- Presses pipe into the 120 degree V of a bench vise. Datum: the middle of its back, where a 15.5 mm screw end turns and pushes.
- It sits loosely in a slide's pocket, 24.6 mm wide and 28.8 mm long. At each end a nub, 5 mm across and 2.5 mm high, lifts it. Under load the nubs lie 7 to 7.5 mm below the datum and must not touch.
- Pipe of 10.3 to 60.3 mm outside, lying along the 28.8 mm direction.
- The V's apex is 33.2 mm above the bench. In an empty vise the jaw must meet the V before the slide lands, which happens with the datum about 61 mm above the bench.
- Load: 8 kN, or 14 kN with a greased screw, and the twist of threading.
- 5,000 a year; replaceable.

A flat row of teeth would touch round pipe at its top only, so this jaw has four teeth at two heights. The inner pair, 3 mm from the middle, is 21.2 mm from the back and bites pipe up to 3/4 inch. The outer pair, at 9 mm, stands 24 mm from the back and bites from 1 inch up. Every size is thus held on two lines.

The 24 mm height also protects the slide. In an empty vise the teeth meet the V with the back about 62 mm above the bench, before the slide can land.

The block is 24 x 28 mm, loose in its pocket. Each end has a recess 7 mm across and 3 mm deep, centred 7.7 mm down, so a nub lifts the jaw but stands clear under load.

I choose 42CrMo4 at 45 HRC, so the teeth outlast soft pipe. Square bar is sawn, grooved straight through and drilled, then hardened and phosphated.

CAD program (CadQuery, mm):

```python
"""Upper jaw."""

import cadquery as cq

TOOTH_LAND = 0.2
UPPER_W = 24
UPPER_L, UPPER_H = 28, 24  # so tall that an empty vise closes on its jaws and not on the slide
UPPER_TEETH = [(3, 21.2), (9, UPPER_H)]  # tips: the inner pair bites pipe to 3/4 inch, the outer pair from 1 inch
RECESS_Z = 7.7
RECESS_D = 7
RECESS_DEPTH = 3


def upper_grooves():
    """Roots (x, z) of the 90 degree grooves beside the upper jaw's teeth; it is drawn teeth up, from its back."""
    (inner, low), (outer, high) = UPPER_TEETH
    run = (outer - inner - TOOTH_LAND / 2 + low - high) / 2
    half = [(0, low - inner), (inner + run, low - run), (UPPER_W / 2, high + outer + TOOTH_LAND / 2 - UPPER_W / 2)]
    return sorted({(side * x, z) for x, z in half for side in (-1, 1)})


def toothed_block(width, length, height, grooves):
    block = cq.Workplane("XY").box(width, length, height, centered=(True, True, False))
    for x, z in grooves:
        groove = (
            cq.Workplane("XZ")
            .polyline([(x, z), (x + 7, z + 7), (x - 7, z + 7)])
            .close()
            .extrude(length, both=True)
        )
        block = block.cut(groove)
    return block


jaw = toothed_block(UPPER_W, UPPER_L, UPPER_H, upper_grooves())
for side in ("<Y", ">Y"):
    jaw = jaw.faces(side).workplane(origin=(0, 0, RECESS_Z)).hole(RECESS_D, RECESS_DEPTH)

result = jaw
```
